The forearm of a bench robot joins elbow and wrist, whose parallel axes are 160 mm apart. Measured from the elbow axis and the mid-plane, it carries two 12 × 28 × 8 mm ball bearings with outer faces at ±34 mm, between arm ears 73 mm apart, and a link pin 30 mm from the axis at 145° upward from the wrist's direction, 12 mm thick on the journal's side and 10 mm on the other, pulled with up to 2.9 kN. At the wrist end it takes a 53 mm reducer housing on one side and a 43 mm journal on the other, with a wrist 50 mm wide and 32.3 mm in radius swinging between; a 28 mm motor lies across it 88.2 mm from the elbow and shifts 3 mm to tension a belt. The wrist swings 90° up and down, and 2° further on it meets a stop on the forearm: upward a 10 mm sleeve on a 6 mm pin, 121.7 mm from the elbow axis and 28.7 mm above it; downward a 5 mm pad, whose face is 33.3 mm short of the wrist axis. Covers, a circuit board, a switch, a socket and cable ties are screwed to the forearm too. The tool load is 1.2 kg, 147 mm beyond the wrist axis. We need 1,000 a year.

Two cheeks and a floor make a channel that is open above for assembly and lets a two-part die open straight. At 1,000 a year a gravity die in A356 pays, and only the sides, bores and screw holes are machined. The pockets have 1.5° of draft.

The outline tapers from 42 mm radius at the elbow to 33 mm at the wrist. Outside it is 68 mm wide, which leaves 2.5 mm to each ear. The cheeks are about 9 mm thick at the elbow axis, so the 8 mm bearing seats keep a shoulder of about 1 mm; further on they are 7.7 mm at floor level, which gives the wrist 1.3 mm on each side.

The floor is 12 mm thick near the elbow and 6 mm at its end, 38 mm short of the wrist axis, to let the wrist swing. It meets the cheeks in inside corners of 2 mm radius, along its top and at both ends, because a casting tends to crack in sharp ones; between them the wrist end keeps a flat 48 mm wide for the pad of the downward stop. The link pin hole keeps 6 mm of metal to the round end. A 31 mm opening gives the motor its travel.

The part in CadQuery (millimetres):

```python
"""Forearm."""

import math
import cadquery as cq

FORE_L = 160
PITCH_RANGE = (-90, 90)
OVERRUN = 2  # waist, shoulder, elbow and pitch meet a padded stop this far past each end of their range
CRANK_R, LEVER_A, LINK_Y = 30, 145, 3  # parallelogram that works the elbow; the link's eye just fills the forearm's round end
DRAFT = 1.5
FIT = 0.02
THREAD = {2: 0.4, 2.5: 0.45, 3: 0.5, 4: 0.7, 5: 0.8, 6: 1, 8: 0.5, 20: 1.5, 45: 0.75}  # M8, M20 and M45 are fine threads


def polar(r, angle):
    return r * math.cos(math.radians(angle)), r * math.sin(math.radians(angle))


def circle(pcd, count, first=0):
    return [polar(pcd / 2, first + 360 * k / count) for k in range(count)]


SMALL_MOTOR_D = 28
B6001_OD, B6001_W = 28, 8
NEEDLE_BEARING_BORE = 10  # shaft diameter, inside the needles
PITCH_BELT_CENTRES = 71.8
KEY_HOLE = 11  # through the cheek before the pitch switch, so that a straight key reaches both its screws in the finished joint
FORE_BOARD_HOLES = [(-20, 0), (20, 0)]
SIDE_COVER_SCREWS = [(-94, 0), (19, 0)]  # from the pitch axis
MOTOR_TRAVEL = 3
BRACKET_SCREWS = [(-4.5, -9.5), (4.5, -9.5)]
SWITCH_STANDING = (-6, 14)  # x, z on the bracket
HARNESS_Y = -16  # where the arm harness crosses the elbow
PIN_D = 12
FORE_Y, FORE_R, CHEEK_END_R, FORE_ROUND = 34, 42, 33, 1
FORE_TAPER = math.degrees(math.asin((FORE_R - CHEEK_END_R) / FORE_L))
FORE_ROOM = [(-60, 24), (20, 24), (28, 26.3), (210, 26.3)]  # x, half width
FORE_FLOOR_Z, FORE_FLOOR_X = -29, (24, 121.7)
FORE_FLOOR_R = 2  # in the inside corners between floor and cheeks, where a sharp casting tends to crack
FORE_BORE = 23
LEVER = polar(CRANK_R, LEVER_A)
PITCH_MOTOR_X = FORE_L - PITCH_BELT_CENTRES
PITCH_SLOTS = [(0, -19.5), (0, 19.5)]
PITCH_HOUSING_D = 53
PITCH_SCREWS = [(-31, -11), (-31, 11)]
JOURNAL_SCREWS = circle(48, 3, 60)
WRIST_R = 31.5
JOURNAL_D = 43
THIN_T = 0.8
COS, SIN = polar(1, FORE_TAPER)
FORE_COVER_SCREWS = [(x * COS + z * SIN, z * COS - x * SIN) for x, z in [(37, FORE_R - 3.2), (115, FORE_R - 3.2)]]
GUARD_TAIL = 35
LINK_SLOT = (-LINK_Y - 4, 4 - LINK_Y, 54)
HARNESS_SLOT = (-HARNESS_Y - 5, 5 - HARNESS_Y, 84)
GUARD_SCREWS = [(GUARD_TAIL - 5, y) for y in (-28, (LINK_SLOT[1] + HARNESS_SLOT[0]) / 2, 28)]
PITCH_BRACKET = (113.6, -17.1)  # x, y on the floor; it faces backward
PITCH_PIN = (6, 65)
PITCH_SLEEVE_D = 10
PITCH_STOP_R = 30
PITCH_STOP = (
    cq.Location((FORE_L, 0, 0))
    * cq.Location((0, 0, 0), (0, 1, 0), -PITCH_RANGE[1] - OVERRUN)
    * cq.Location((PITCH_STOP_R, 0, WRIST_R + THIN_T + PITCH_SLEEVE_D / 2))
).toTuple()[0]
FORE_BOARD_X = 57

# Outer faces of the forearm, and its floor
RIGHT = cq.Workplane("XZ", origin=(0, -FORE_Y, 0))  # x, z
LEFT = cq.Workplane(cq.Plane((0, FORE_Y, 0), (1, 0, 0), (0, 1, 0)))  # x, -z
UNDERSIDE = cq.Workplane(cq.Plane((FORE_R * SIN, 0, -FORE_R * COS), (COS, 0, SIN), (SIN, 0, -COS)))
FLOOR = cq.Workplane("XY", origin=(0, 0, FORE_FLOOR_Z))


def symmetric(points, r):
    """An outline mirrored about the x axis, with rounded corners."""
    points = points[::-1]
    outline = cq.Wire.makePolygon([cq.Vector(x, y, 0) for x, y in points + [(x, -y) for x, y in points[::-1]]], close=True)
    return outline.fillet2D(r, outline.Vertices())


def drafted(outline, z0, z1):
    """A prism from z0 to z1 that has this outline at the floor and narrows by the draft toward z1."""
    flare = abs(z0 - FORE_FLOOR_Z) * math.tan(math.radians(DRAFT))
    wide = outline.offset2D(flare, "intersection")[0].moved(cq.Location((0, 0, z0)))
    prism = cq.Solid.extrudeLinear(cq.Face.makeFromWires(wide), cq.Vector(0, 0, z1 - z0), DRAFT)
    return cq.Workplane(obj=prism)


def oval(x0, r0, x1, r1):
    """Two circles on the x axis and their common tangents."""
    a = 90 - math.degrees(math.asin((r0 - r1) / (x1 - x0)))
    (u0, v0), (u1, v1) = polar(r0, a), polar(r1, a)
    return (
        cq.Workplane("XZ")
        .moveTo(x0 + u0, v0)
        .threePointArc((x0 - r0, 0), (x0 + u0, -v0))
        .lineTo(x1 + u1, -v1)
        .threePointArc((x1 + r1, 0), (x1 + u1, v1))
        .close()
    )


def upper_room():
    """The pocket that the upper die half forms in the forearm, down to the floor."""
    room = drafted(symmetric(FORE_ROOM, 4), FORE_R + 2, FORE_FLOOR_Z)
    return room.faces("<Z").edges().fillet(FORE_FLOOR_R)


def lower_rooms():
    """The pockets that the lower die half forms in the forearm, before and behind the floor.
    Past the floor's ends the lower half reaches higher, so that the round corner along the floor's top stops there."""
    low, rise = -FORE_R - 2, 1.5 * FORE_FLOOR_R
    top = FORE_FLOOR_Z + rise
    slope = math.tan(math.radians(DRAFT))
    x0, x1 = FORE_FLOOR_X
    drop = FORE_FLOOR_Z - (low - 2)
    floor = (
        cq.Workplane("XZ")
        .polyline([
            (x0 - rise * slope, top),
            (x1 + rise * slope, top),
            (x1 - drop * slope, low - 2),
            (x0 + drop * slope, low - 2),
        ])
        .close()
        .extrude(FORE_Y + 10, both=True)
    )
    ends = drafted(symmetric(FORE_ROOM, 4), low, top).cut(floor)
    upright = cq.selectors.BoxSelector((x0, -FORE_Y, low + 1), (x1, FORE_Y, top - 1))  # where the floor's end meets the cheeks
    return ends.edges(upright).fillet(FORE_FLOOR_R)


# An arm link with its sides milled flat and their edges rounded
fore = (
    oval(0, FORE_R, FORE_L, CHEEK_END_R)
    .extrude(FORE_Y, both=True)
    .faces("|Y")
    .edges()
    .fillet(FORE_ROUND)
    .cut(upper_room())
    .cut(lower_rooms())
)

# Right cheek: elbow bearing, pitch housing, pitch motor
fore = (
    fore.copyWorkplane(RIGHT)
    .pushPoints([(0, 0)]).hole(B6001_OD - FIT, B6001_W)
    .pushPoints([(0, 0)]).hole(FORE_BORE, 12)
    .pushPoints([(FORE_L, 0)]).hole(PITCH_HOUSING_D, 9)
    .pushPoints([(PITCH_MOTOR_X, 0)]).hole(SMALL_MOTOR_D + MOTOR_TRAVEL, 9)
    .pushPoints([(FORE_L + x, z) for x, z in PITCH_SCREWS]).hole(4, 8)
    .pushPoints([(PITCH_MOTOR_X + x, z) for x, z in PITCH_SLOTS]).hole(3, 8)
    .pushPoints([(FORE_L + SIDE_COVER_SCREWS[0][0], 0)]).hole(3, 8)
    .pushPoints([(54, 22)]).hole(8, 8)
    .pushPoints([(PITCH_BRACKET[0] - SWITCH_STANDING[0], FORE_FLOOR_Z + SWITCH_STANDING[1])]).hole(KEY_HOLE, 8)
    .pushPoints(FORE_COVER_SCREWS).hole(2.5, 8)
)

# Left cheek: elbow bearing, pitch journal, and the pins that cross to the right cheek
fore = (
    fore.copyWorkplane(LEFT)
    .pushPoints([(0, 0)]).hole(B6001_OD - FIT, B6001_W)
    .pushPoints([(0, 0)]).hole(FORE_BORE, 12)
    .pushPoints([(FORE_L, 0)]).hole(JOURNAL_D, 9)
    .pushPoints([(LEVER[0], -LEVER[1])]).hole(PIN_D, 11)
    .pushPoints([(LEVER[0], -LEVER[1])]).hole(NEEDLE_BEARING_BORE)
    .pushPoints([(PITCH_STOP[0], -PITCH_STOP[2])]).hole(PITCH_PIN[0] - FIT)
    .pushPoints([(FORE_L + x, z) for x, z in JOURNAL_SCREWS] + [(112, -13)]).hole(3, 8)
    .pushPoints([(FORE_L + SIDE_COVER_SCREWS[0][0], 0)]).hole(3, 8)
    .pushPoints([(82, -15)]).hole(16, 8)
    .pushPoints([(x, -z) for x, z in FORE_COVER_SCREWS]).hole(2.5, 8)
)

# Blind taps for the guard
fore = (
    fore.copyWorkplane(UNDERSIDE)
    .pushPoints(GUARD_SCREWS).hole(2.5, 6)
    .pushPoints(GUARD_SCREWS).hole(2.5 - THREAD[2.5], 6 + 2 * THREAD[2.5])
)

# Floor: switch bracket, board and harness tie
fore = (
    fore.copyWorkplane(FLOOR)
    .pushPoints(
        [(PITCH_BRACKET[0] - x, PITCH_BRACKET[1] - y) for x, y in BRACKET_SCREWS]
        + [(FORE_BOARD_X - y, x) for x, y in FORE_BOARD_HOLES]
        + [(30, HARNESS_Y)]
    )
    .hole(3, 12)
)

result = fore
```
